Two of these hold up the front of a drone that weighs up to 7 kg; a third leg stands at the tail. Heights are from the ground.

The leg screws flat against a metal pad 10 mm wide and 28 high, centred at 175. The pad has two M3 threads on its vertical centreline, at 165 and 185. The foot should stand slightly behind that line, and the leg should be thin seen from the front, since it stays out in flight.

The hard case is a landing with drift: one foot catches and the aircraft is still moving sideways at 1 m/s, square to the pad. The leg has to absorb that and spring back straight. It lands on tarmac, grass and gravel, in sun and damp. Crews replace legs on site. Make 300 a year.

The leg must act as a spring. A stiffer leg raises the force, a softer one needs more strain, so I want high yield strength and even bending.

I mill it from 7075-T6. The blade is 4 mm thick at the pad, and below a height of 150 both faces taper to 2 mm at the foot. Its width falls from 32 to 20 mm. Bending stress then stays nearly level along the leg, and much of its length stores energy.

The side stiffness comes to about 5.3 N/mm. Seven kilograms at 1 m/s then give √(5,300 x 7) = 193 N. The weakest place is the lower screw hole: 193 x 165 = 31,800 N mm over (32 - 3.4) x 4² / 6 = 76 mm³, or 419 MPa. This alloy yields near 500; 6061 would stay bent.

The front edge slants back, which puts the foot behind the screws. A radius of 300 mm eases its bend, and the foot's corners are rounded. Black anodising protects it outdoors.

CAD program (build123d, mm):

```python
"""Front leg, drawn lying flat: X runs aft from the line of the screws, Y up from the ground, and Z through the thickness."""

from build123d import *

BOOM_Z = 175
CLAMP_W = 46
LEG_HOLES = 20
LEG_T = 5
FRONT_LEG_T = 4
FOOT_T = 2
LEG_TAPER_Z = 150
FRONT_LEG = [(-16, 165), (-16, 122), (-4, 0), (16, 0), (16, 165), (6, 190), (-6, 190)]  # x from the line of the screws, height from the ground
M3_CLEAR = 3.4


def leg(outline, holes, thickness=LEG_T):
    with BuildPart() as blade:
        with BuildSketch() as profile:
            Polygon(*outline, align=None)
            fillet(profile.vertices().sort_by_distance((*outline[1], 0))[0], 300)
            fillet(profile.vertices().group_by(Axis.Y)[0] + profile.vertices().group_by(Axis.Y)[-1], 2)
            with Locations(*holes):
                Circle(M3_CLEAR / 2, mode=Mode.SUBTRACT)
        extrude(amount=thickness)
    return blade.part


FRONT_LEG_HOLES = [(0, BOOM_Z + k * LEG_HOLES / 2) for k in (-1, 1)]

taper = (FRONT_LEG_T - FOOT_T) / 2
with BuildPart() as blade:
    add(leg(FRONT_LEG, FRONT_LEG_HOLES, FRONT_LEG_T))
    with BuildSketch(Plane.YZ):
        Polygon((0, 0), (LEG_TAPER_Z, 0), (0, taper), align=None)
        Polygon((0, FRONT_LEG_T), (0, FRONT_LEG_T - taper), (LEG_TAPER_Z, FRONT_LEG_T), align=None)
    extrude(amount=CLAMP_W, both=True, mode=Mode.SUBTRACT)

result = blade.part
```
